- A drone's navigation lights shine out of its four motor pods. This piece covers the opening in each pod and spreads the light.
- Datum: pod axis at the pod's top rim, x outward, z up.
- Pod wall: a cylinder 35 mm across, straight from z 0 to z -15.4; below that it is chamfered.
- Opening: on the x axis at z -10, 4.4 wide and 4.8 high, with rounded corners.
- Light source: LEDs inside the pod, on a board whose top is at z -14.
- No mechanical load beyond handling and knocks in the transport case.
- Outdoors in sun and rain, -20 to 50 °C. Water must not enter round it.
- 12,000 a year.

The lens must pass light, seal a small hole in a round wall and take knocks. Clear polycarbonate is tough enough, and at 12,000 a year it is injection moulded. The grade must be UV-stabilised, as plain polycarbonate yellows and turns brittle in the sun.

The back is hollowed to 35.04 mm diameter, so it lies on the pod with an even bond line. The outline is an upright diamond about 9 mm wide and 10 mm high. That leaves a band of adhesive all round the 4.4 x 4.8 mm opening. It ends at z -15.2, just above the pod's chamfer, so the whole edge has wall behind it.

A tapered round peg, 3.8 mm across, enters the opening. It places the lens for bonding and leads light outward. It has about 0.3 mm of play sideways and 0.5 mm up and down, more than the 0.2 mm between the lens and the chamfer, so the lens is pushed up until the peg meets the top of the opening, and is bonded there. Above a steep edge, facets rise to 1.9 mm above the pod and spread the light.

The model, in build123d:

```python
"""Pod lens."""

import math
from build123d import *

DOWN = (0, 0, -1)
POD_D = 35
POD_DEPTH = 18.4
LAMP_Z = -10
CUT = Mode.SUBTRACT
ALONG_X = Plane.YZ  # sketches in (y, z)


def tan(degrees):
    return math.tan(math.radians(degrees))


def both(half):
    """A whole outline from its half on the positive side of the first coordinate, here y."""
    return [*half, *((-p[0], *p[1:]) for p in reversed(half))]


def neighbours(points):
    return zip(points[-1:] + points[:-1], points, points[1:] + points[:1])


def inset(points, by):
    """The outline moved inward in its first two coordinates."""
    turn = math.copysign(1, sum(a[0] * b[1] - b[0] * a[1] for a, b, _ in neighbours(points)))
    moved = []
    for a, b, c in neighbours(points):
        u, v = (Vector(p[1] - q[1], q[0] - p[0]).normalized() * turn for p, q in ((a, b), (b, c)))
        step = (u + v) * (by / (1 + u.dot(v)))
        moved.append((b[0] + step.X, b[1] + step.Y, *b[2:]))
    return moved


def edges_through(points, r=0):
    """The edges of a closed outline through points in space, with corners of radius r (one for all, or one each)."""
    bends = []
    for (a, b, c), radius in zip(neighbours([Vector(p) for p in points]), r if isinstance(r, list) else [r] * len(points)):
        u, v = (a - b).normalized(), (c - b).normalized()
        half = math.radians(u.get_angle(v)) / 2
        reach = min(radius / math.tan(half), 0.48 * (a - b).length, 0.48 * (c - b).length)
        bends.append((b + u * reach, b + (u + v).normalized() * reach * (1 - math.sin(half)) / math.cos(half), b + v * reach) if radius else (b,))
    edges = []
    for _, bend, following in neighbours(bends):
        edges += [Edge.make_three_point_arc(*bend)] if len(bend) == 3 else []
        edges.append(Edge.make_line(bend[-1], following[0]))
    return edges


def level(points, z):
    return [(x, y, z) for x, y in points]


def facet(a, b):
    """The ruled face between two edges: a true plane where they lie in one."""
    p, q, u, v = a @ 0, a @ 1, b @ 1, b @ 0
    flat = a.geom_type == GeomType.LINE and abs((q - p).cross(v - p).normalized().dot(u - p)) < 1e-8
    return Face(Wire.make_polygon([p, q, u, v])) if flat else Face.make_surface_from_curves(a, b)


def lofted(outlines, r=0, plane=Plane.XY):
    """A ruled loft through outlines that have the same number of corners."""
    rings = [edges_through(points, r) for points in outlines]
    sides = [facet(a, b) for below, above in zip(rings, rings[1:]) for a, b in zip(below, above)]
    return plane * Solid(Shell([Face(Wire(rings[0])), *sides, Face(Wire(rings[-1]))]))


def peg(at, way, d, length, draft=0):
    """A round peg or hole, d across at its start; it narrows by the draft, or widens by a negative one."""
    plane = Plane(at, z_dir=way)
    return Solid.make_cone(d / 2, d / 2 - length * tan(draft), length, plane) if draft else Solid.make_cylinder(d / 2, length, plane)


r, gem = POD_D / 2, both([(1.4, LAMP_Z - 5.2), (4.6, LAMP_Z), (1.4, LAMP_Z + 5.2)])
with BuildPart() as lens:
    add(lofted([level(gem, r - 1), level(inset(gem, 0.1), r + 1.1), level([(0.4 * y, LAMP_Z + 0.4 * (z - LAMP_Z)) for y, z in gem], r + 1.9)], 0, ALONG_X))
    add(peg((0, 0, 0), DOWN, POD_D + 0.04, POD_DEPTH), mode=CUT)
    add(peg((r + 0.3, 0, LAMP_Z), (-1, 0, 0), 3.8, 1.2, 5))

result = lens.part
```
